A child's leg brace changes thigh length by sliding along a slotted rail. This piece lies on the rail's outer face and holds both the clamps and the index pin. The datum is the index pin's axis, where it crosses the middle of the slot.

- Two M5 cam-lever studs pass through at 20 mm above and below; their washers are 15 mm across.
- An index plunger, M8 × 1 with 15 mm of thread, lies across the rail, 7 mm off its face. Its pin stands 4 mm past the thread and enters a rib whose near face is 8.5 mm behind the slot's middle.
- At the shortest setting the upper end runs into a 17 mm wide arched bay, with its crown 13.8 mm above the upper stud.
- At the longest setting a cross rib lies 8.5 mm below the lower stud, with an 8 mm corner radius.
- Up to 420 N along the rail.
- Moved by hand, often; wiped clean.
- 120 a year.

The bar has to carry a fine thread, take steel washers and slide on the rail, so it is milled from 7075 and hard anodised.

It is 16 mm wide, which supports the 15 mm washers and leaves 0.5 mm to the rib. The plunger's thread fits in that width, and its pin still reaches the rib. Each end stops 7.5 mm past its stud, level with the washer's rim, and is rounded with 7.5 mm. That shape enters the arched bay and stays 1 mm clear of the cross rib at the other end of travel. The 1 mm radius on the end's top edge takes about 3% of the washer's seat, which it can spare.

Under the levers the bar is 12 mm thick. The plunger's axis is 7 mm off the rail, so at 12 mm its M8 thread would have only 1 mm of metal above it. The middle therefore rises to 15 mm, which leaves 4. The stud holes are 5.2 mm, to match the studs without binding.

CAD program (FreeCAD, mm):

```python
"""Clamp bar. Its origin lies on the rail, level with the plunger."""

import FreeCAD as App
import Part
from FreeCAD import Vector

RAIL_T = 18
INDEX_X = 25
CLAMP_Z = (34, 74)
CLAMP_BAR_T = 12
CLAMP_BAR_END = 7.5  # the bar ends so far past its studs, and is rounded with this radius to go into the bay

half = (CLAMP_Z[1] - CLAMP_Z[0]) / 2
end = half + CLAMP_BAR_END

# Side profile (x, z), extruded across Y
side = [(0, end), (CLAMP_BAR_T, end), (CLAMP_BAR_T, 10), (15, 5)]
side += [(x, -z) for x, z in reversed(side)]
points = [Vector(x, -8, z) for x, z in side]
bar = Part.Face(Part.makePolygon(points + points[:1])).extrude(Vector(0, 16, 0))

# Round the front edges along Y: 3 mm at the raised middle, 1 mm at the ends
front = [e for e in bar.Edges if abs(e.CenterOfMass.y) < 1e-6 and e.CenterOfMass.x > CLAMP_BAR_T - 0.1]
bar = bar.makeFillet(3, [e for e in front if abs(e.CenterOfMass.z) < half])
front = [e for e in bar.Edges if abs(e.CenterOfMass.y) < 1e-6 and e.CenterOfMass.x > CLAMP_BAR_T - 0.1]
bar = bar.makeFillet(1, [e for e in front if abs(e.CenterOfMass.z) > end - 0.1])

# Rounded ends
envelope = Part.makeBox(15, 16, 2 * end, Vector(0, -8, -end))
corners = [e for e in envelope.Edges if abs(e.CenterOfMass.x - 7.5) < 1e-6]
bar = bar.common(envelope.makeFillet(CLAMP_BAR_END, corners))

# Stud holes along X and the plunger hole along Y
holes = [Part.makeCylinder(5.2 / 2, CLAMP_BAR_T, Vector(0, 0, z), Vector(1, 0, 0)) for z in (half, -half)]
holes.append(Part.makeCylinder(8 / 2, 16, Vector(INDEX_X - RAIL_T, -8, 0), Vector(0, 1, 0)))
bar = bar.cut(holes)

result = bar
Part.show(result)
```
